The lever presses a steel pad on a plate as it is pushed into a fork. Datum: middle of the fork's mounting face; Z outward, Y up.

- Pivot: 4 mm pin at Y -36, Z 63, in a dry bush 5.5 mm outside and 10 mm long. The slot round it is 12.2 mm wide, with its roof at Y -3 from Z 46 to 68; the empty lever rests there.
- Spring: hooked to a post with an M3 stud at Z 29, shoulder at Y -9; it pulls outward at Y -18.5 with 18 to 24 N.
- Pad: 12 mm wide, top at Y -19, Z 81.5 to 100.2, held from above by one M5 screw at Z 91.5 with a 10 mm washer.
- Plate: lower face at Y -34.5, up to 3.5 mm thick. It stops against the lever at Z 81.5 with 25 N.
- A fixed boss, front at Z 57.3 and top at Y -28, must end the lift at 8 degrees.

The jaw's base lies at Y -41.5. 2,000 a year.

The outline is all in one plane, so the lever is milled from 12 mm thick 6061-T6 and anodised. The pad takes the rubbing, so the lever itself need not be steel.

A tail 6 mm thick runs back to the spring post and rests on the slot's roof when empty. The spring pulls 12.5 mm below the tail's middle: 24 x 12.5 = 300 N mm, about 6 MPa across the post's hole.

The hub leaves 1.75 mm round the bush at the back and below, and 1.5 mm at the chamfered corner. Its flat back at Z 58.5 meets the boss after 8 degrees.

In front of the hub the lever stays deep, down to Y -40.5. This heel at Z 81.5 stops the plate, so the push goes to the pivot and not to the pad's screw.

The pad hangs under a 3 mm arm, between the heel and a 1.2 mm lip, which keep it from turning on its single screw. A 1.4 mm spot face sinks the washer. Two of the inside corners, behind and in front of the hub, have 3.2 mm radii. The two at the pad's seat are sharp, since the pad's top edges are square. A cutter that follows the outline would leave a radius there, so the seat is finished from below with a square-ended cutter.

The model, in build123d:

```python
"""Clamp lever."""

from build123d import *

CLEAR = {2.5: 2.9, 3: 3.4, 4: 4.3, 5: 5.5}
LEAD_IN = 0.4
BLOCK_ROOF = -3
PIVOT_Y = -36
PIVOT_Z = 63
BUSH_D = 5.5
LEVER_W, LEVER_TOP, LEVER_TIP, LEVER_LIP, LEVER_HEEL = 12, -16, 102.5, -20.2, 81.5
LEVER_HUB, LEVER_NECK, LEVER_CHAMFER, LEVER_BLEND, TAIL_LOW, TAIL_END = 4.5, 65, 3, 3.2, -9, 25
LEVER_LOW, LEVER_BACK = PIVOT_Y - LEVER_HUB, PIVOT_Z - LEVER_HUB
REBATE_X, REBATE_ZS, REBATE_R, REBATE_DEPTH = -2, (72, 83), 2.2, 0.5
PAD_TOP = -19
PAD_FRONT = 100.5
PAD_SCREW_Z = 91.5
PAD_SPOT_D = 10.4
PAD_SPOT = 1.4
POST_M = 3
LEVER_POST_Z = 29
DOWN = (Align.CENTER, Align.CENTER, Align.MAX)
X, Y, Z = Vector(1, 0, 0), Vector(0, 1, 0), Vector(0, 0, 1)


def facing(point, way):
    """A place at the point whose Z looks along the way."""
    return Plane(origin=point, z_dir=way).location


def on(points, way=Z):
    return Locations(*[facing(point, way) for point in points])


def bore(d, depth, lead_in=0):
    Cylinder(d / 2, depth, align=DOWN, mode=Mode.SUBTRACT)
    if lead_in:
        Cone(d / 2, d / 2 + lead_in, lead_in, align=DOWN, mode=Mode.SUBTRACT)


def outline(points, plane=Plane.XY):
    with BuildSketch(plane) as sketch:
        with BuildLine():
            Polyline(*points, close=True)
        make_face()
    return sketch.sketch


# With no work in the clamp, the tail rests on the block's roof.
c = LEVER_CHAMFER
shape = [(BLOCK_ROOF, TAIL_END), (BLOCK_ROOF, LEVER_NECK - c), (BLOCK_ROOF - c, LEVER_NECK),
         (LEVER_TOP, LEVER_NECK), (LEVER_TOP, LEVER_TIP), (LEVER_LIP, LEVER_TIP), (LEVER_LIP, PAD_FRONT), (PAD_TOP, PAD_FRONT),
         (PAD_TOP, LEVER_HEEL), (LEVER_LOW, LEVER_HEEL), (LEVER_LOW, LEVER_BACK + c), (LEVER_LOW + c, LEVER_BACK),
         (TAIL_LOW, LEVER_BACK), (TAIL_LOW, TAIL_END)]
with BuildPart() as lever:
    extrude(outline(shape, Plane.YZ), LEVER_W / 2, both=True)
    fillet([lever.edges().sort_by_distance((0, *corner))[0] for corner in ((LEVER_TOP, LEVER_NECK), (TAIL_LOW, LEVER_BACK))], LEVER_BLEND)
    with BuildSketch(Plane.XZ.offset(-LEVER_TOP)), Locations((REBATE_X, REBATE_ZS[0])):
        RectangleRounded(LEVER_W, REBATE_ZS[1] - REBATE_ZS[0], REBATE_R, align=Align.MIN)
    extrude(amount=REBATE_DEPTH, mode=Mode.SUBTRACT)
    with on([(LEVER_W / 2, PIVOT_Y, PIVOT_Z)], X):
        bore(BUSH_D, LEVER_W, LEAD_IN)
    with on([(0, LEVER_TOP, PAD_SCREW_Z)], Y):
        CounterBoreHole(CLEAR[5] / 2, PAD_SPOT_D / 2, PAD_SPOT)
    with on([(0, TAIL_LOW, LEVER_POST_Z)], -Y):
        bore(POST_M, BLOCK_ROOF - TAIL_LOW)

result = lever.part
```
